- Hollow shaft of a robot's wrist: takes torque from a worm wheel to the next link and lets cables through.
- Datum: the middle plane of the wheel's toothed rim, z toward the next link.
- Wheel from z = -7 to 17, encoder ring on to 25: bore 20, one key 4 × 4 × 28 from z = -5. A 1 mm shim and a circlip follow below the wheel.
- Bearings: 20 × 32 × 7 at z = 31 to 38; 17 × 30 × 7 at z = -45 to -38.
- Lip seal 25 × 32 × 4 at z = 43 to 47. The shaft enters through it from the link's side.
- Next link: face at z = 65, register bore 18, six M4 and two 3 mm dowels on a 32 mm circle.
- Cable bushes: 12.5 mm round at the link's end; 9 × 19 mm oval in the side, between wheel and far bearing.
- 35 N m peak, ±100°, wet outside.
- 25 a year.

Torque runs only from the wheel to the flange. The cable window therefore goes on the other side of the wheel, centred at z = -21, where no torque passes and only bending from the far bearing remains. The 20 mm tube with its 12.5 mm bore sees 35,000 × 10 / 13,300 = 26 MPa in shear, before the keyway's notch effect.

The seal runs on a 25 mm land behind a slope. Keyway and circlip groove, on the 20 mm part, pass through its lips without touching them, and the slope then opens the lips.

The flange is 42 mm across and 5 mm thick. Its two dowels carry the torque with 35 / 0.032 = 1.1 kN each, or 73 MPa on the hole walls, and they fix the link's angle.

Stainless 303 cuts easily and stands the wet. All seats are turned in one chucking so that they run true.

The model, in CadQuery:

```python
"""Small joint shaft."""

import cadquery as cq

half = 31
shaft_d, bore, wheel_w = 20, 12.5, 14
key, key_z = (4, 4, 28), 9
near, far = (20, 32, 7), (17, 30, 7)
window, window_z = (9, 19), -21
gap = 28
flange, t = 42, 5
flange_pcd, flange_screws, flange_screw = 32, 6, 4
dowel = (3, 10)
register = 18
SEAL_LAND = 5
SHIM = 1
KEYWAY = {4: (2.5, 1.8)}  # DIN 6885: depth in shaft and hub
CIRCLIP = {20: (19, 1.2)}  # DIN 471: groove, thickness
PLATE_T = 6
LEAD_IN = 0.5
FIT = 0.04
PRESS = 0.01

face = half + PLATE_T + gap
step = -half - PLATE_T - 1
foot = step - far[2]
end = face + 3
groove, circlip_t = CIRCLIP[shaft_d]
groove_z = -wheel_w / 2 - SHIM
land_z = half + near[2]
register_r = (register - FIT) / 2

# The half section, up the outside of the shaft, with its lead-in chamfers
section = [
    (bore / 2, foot + LEAD_IN),
    (bore / 2 + LEAD_IN, foot),
    (far[0] / 2 - LEAD_IN, foot),
    (far[0] / 2, foot + LEAD_IN),
    (far[0] / 2, step),
    (shaft_d / 2 - LEAD_IN, step),
    (shaft_d / 2, step + LEAD_IN),
    # circlip groove
    (shaft_d / 2, groove_z - circlip_t - 0.1),
    (groove / 2, groove_z - circlip_t - 0.1),
    (groove / 2, groove_z),
    (shaft_d / 2, groove_z),
    # the slope that opens a seal's lips
    (near[0] / 2, land_z + 0.3),
    (near[0] / 2 + 1, land_z + 0.3),
    ((near[0] + SEAL_LAND) / 2, land_z + 3.3),
    # flange and register
    ((shaft_d + SEAL_LAND) / 2, face - t),
    (flange / 2 - LEAD_IN, face - t),
    (flange / 2, face - t + LEAD_IN),
    (flange / 2, face - LEAD_IN),
    (flange / 2 - LEAD_IN, face),
    (register_r, face),
    (register_r, end - LEAD_IN),
    (register_r - LEAD_IN, end),
    (bore / 2 + LEAD_IN, end),
    (bore / 2, end - LEAD_IN),
]
shaft = cq.Workplane("XZ").polyline(section).close().revolve(360, (0, 0), (0, 1))

# On the +X side of the shaft
keyway = (
    cq.Workplane(cq.Plane((shaft_d / 2 - KEYWAY[key[0]][0], 0, key_z), (0, 0, 1), (1, 0, 0)))
    .slot2D(key[2], key[0])
    .extrude(key[1])
)

# Where the cables and their plugs leave the bore, on the -Y side
cable_window = (
    cq.Workplane(cq.Plane((0, 0, window_z), (0, 0, 1), (0, -1, 0)))
    .slot2D(window[1], window[0])
    .extrude(shaft_d)
)

screw_holes = (
    cq.Workplane("XY", origin=(0, 0, face))
    .polarArray(flange_pcd / 2, 180 / flange_screws, 360, flange_screws)
    .circle(flange_screw / 2)
    .extrude(-t)
)

# Two reamed holes, whose pins clock the link and carry its torque
dowel_holes = (
    cq.Workplane("XY", origin=(0, 0, face))
    .pushPoints([(flange_pcd / 2, 0), (-flange_pcd / 2, 0)])
    .circle((dowel[0] - 2 * PRESS) / 2)
    .extrude(-t)
)

result = shaft.cut(keyway).cut(cable_window).cut(screw_holes).cut(dowel_holes)
```
